A drone's arm plugs into its hub, and this is the arm's half of the joint. Measure x from the craft's centre and z from the joint's axis, in mm.

- Hub socket: bore 44.08 wide and 33.48 high, mouth at x = 233.5, corners chamfered 2.2. A key 10 wide stands 3.2 up from its floor.
- A connector in the socket leaves room from x = 173 outward.
- Arm: a plastic shell with flat inner faces at z = ±17.1 from x = 234 to 310.
- Two M3 screws come up from below at x = 265 and 276, through 5 mm spacers that end at z = −13.
- A connector with pins out to y = ±18 sits in the inner end; its leads run through to the arm.
- Load: 108 N upward at x = 840.
- Plugged in and out often, in spray.
- 600 a year.

Leads must run through and the section is constant, so I saw 132 mm lengths from a hollow 6061 extrusion, 44.6 by 34. An extrusion is not true enough for a sliding fit. From x = 174 to 235 its four faces are therefore milled by 0.3, to 44.0 by 33.4, which leaves 0.04 on each side in the socket. Corners and keyway stay as extruded and run clear. A 0.8 lead-in helps the arm find its socket. The spigot is anodised against spray and galling, and the milled sizes are those after the coat.

At the mouth the thrust makes 108 × 0.6065 = 65.5 N m. With walls of 1.3 and 1.5 left after milling, that is about 30 MPa. There is strength to spare, so five 18 mm windows go through both sides, on the neutral line where bending needs the metal least. Shear needs it most there. The socket holds the spigot over 58 mm, so between its ends the shear is 65.5 / 0.058 = 1130 N. Beside a window the two sides keep 2 × 1.3 × 15.4 = 40 mm², which makes 28 MPa on average. The strips of 6 between the windows bear more. Top and bottom of the section work about 28 apart, so over each pitch of 24 a strip passes 1130 × 24 / 28 = 970 N lengthwise. On 2 × 1.3 × 6 = 15.6 mm² that is 62 MPa, and 6061-T6 yields in shear at about 140. The same force bends the strips, most at 4 above and below their middle, where they are 7.9 wide: 970 × 4 / (2 × 1.3 × 7.9² / 6) = 143 MPa, of the 240 at which the alloy yields. So the windows can stay.

The keyway is 11 wide. Over it the extrusion is 4.2 thick, which gives the two M3 screws a full thread without inserts. The unmilled 71 mm are bonded to the shell above and below.

CAD program (FreeCAD, mm):

```python
"""Root spigot."""

import FreeCAD as App
import Part
from FreeCAD import Vector

UP = Vector(0, 0, 1)
ARM_ROOT = 234
LUG_SCREWS = (265, 276)
SPIGOT_W = 44.6
SPIGOT_H = 34
SPIGOT_CORNER = 3.3
SPIGOT_FROM = 174
SPIGOT_TO = 306
SPIGOT_SIDE, SPIGOT_DECK, SPIGOT_SKIM, KEY_W, KEY_H, KEY_PAD, KEY_PLAY, ROOT_LEAD_IN = 1.6, 1.8, 0.3, 10, 4, 4.2, 0.5, 0.8
SPIGOT_WINDOW, SPIGOT_WINDOW_XS = 18, (199, 223, 247, 271, 293)  # through both sides, on the neutral line


def mirrored(half):
    """A closed outline from its half, mirrored about the second axis."""
    return [*half, *[(-p[0], *p[1:]) for p in reversed(half) if p[0]]]


def outline(points, x):
    """A closed wire through (y, z) points at x."""
    corners = [Vector(x, y, z) for y, z in points]
    return Part.makePolygon([*corners, corners[0]])


def inset(points, by):
    """An anticlockwise outline moved in."""
    out = []
    for a, b, c in zip([points[-1], *points], points, [*points[1:], points[0]]):
        u, v = (Vector(*b) - Vector(*a)).normalize(), (Vector(*c) - Vector(*b)).normalize()
        p = Vector(*b) + Vector(-u.y - v.y, u.x + v.x, 0) * (by / (1 + u.dot(v)))
        out.append((p.x, p.y))
    return out


def prism(points, start, end):
    """An outline extruded along x from start to end."""
    return Part.Face(outline(points, start)).extrude(Vector(end - start, 0, 0))


def keyed_section(w, h, corner, key_w, key_h):
    """The outline of the arm root about its own middle: chamfered, with a keyway underneath."""
    return mirrored([
        (key_w / 2, key_h - h / 2), (key_w / 2, -h / 2),
        (w / 2 - corner, -h / 2), (w / 2, corner - h / 2), (w / 2, h / 2 - corner), (w / 2 - corner, h / 2)])


def spigot_section():
    """Outside and hollow, as extruded. Only the skimmed faces fit; corners and keyway run clear."""
    inside = keyed_section(SPIGOT_W - 2 * SPIGOT_SIDE, SPIGOT_H - 2 * SPIGOT_DECK, SPIGOT_CORNER - 1, KEY_W + 4, KEY_H + KEY_PAD - SPIGOT_DECK)
    return keyed_section(SPIGOT_W, SPIGOT_H, SPIGOT_CORNER, KEY_W + 2 * KEY_PLAY, KEY_H), inside


def spigot_fit():
    """The outline of the skimmed end."""
    return keyed_section(SPIGOT_W - 2 * SPIGOT_SKIM, SPIGOT_H - 2 * SPIGOT_SKIM, SPIGOT_CORNER - 2 * SPIGOT_SKIM, KEY_W + 2 * KEY_PLAY, KEY_H - SPIGOT_SKIM)


def flare(points, x, grow, run):
    """An outline at x, which widens by grow over that run."""
    rims = [outline(points, x), outline(inset(points, -grow), x + run)]
    return Part.makeLoft(rims, True, True)


def spigot_holes():
    return [Part.makeCylinder(3 / 2, KEY_PAD + 0.4, Vector(x, 0, KEY_H - SPIGOT_H / 2 - 0.2), UP) for x in LUG_SCREWS] + [
        Part.makeCylinder(SPIGOT_WINDOW / 2, SPIGOT_W + 0.4, Vector(x, SPIGOT_W / 2 + 0.2, 0), Vector(0, -1, 0)) for x in SPIGOT_WINDOW_XS]


outside, inside = spigot_section()
spigot = prism(outside, ARM_ROOT + 1, SPIGOT_TO)
spigot = spigot.fuse(prism(spigot_fit(), SPIGOT_FROM + ROOT_LEAD_IN, ARM_ROOT + 1)).removeSplitter()
spigot = spigot.fuse(flare(spigot_fit(), SPIGOT_FROM + ROOT_LEAD_IN, -ROOT_LEAD_IN, -ROOT_LEAD_IN)).removeSplitter()
spigot = spigot.cut(prism(inside, SPIGOT_FROM, SPIGOT_TO))
for hole in spigot_holes():
    spigot = spigot.cut(hole)

result = spigot.removeSplitter()
Part.show(result)
```
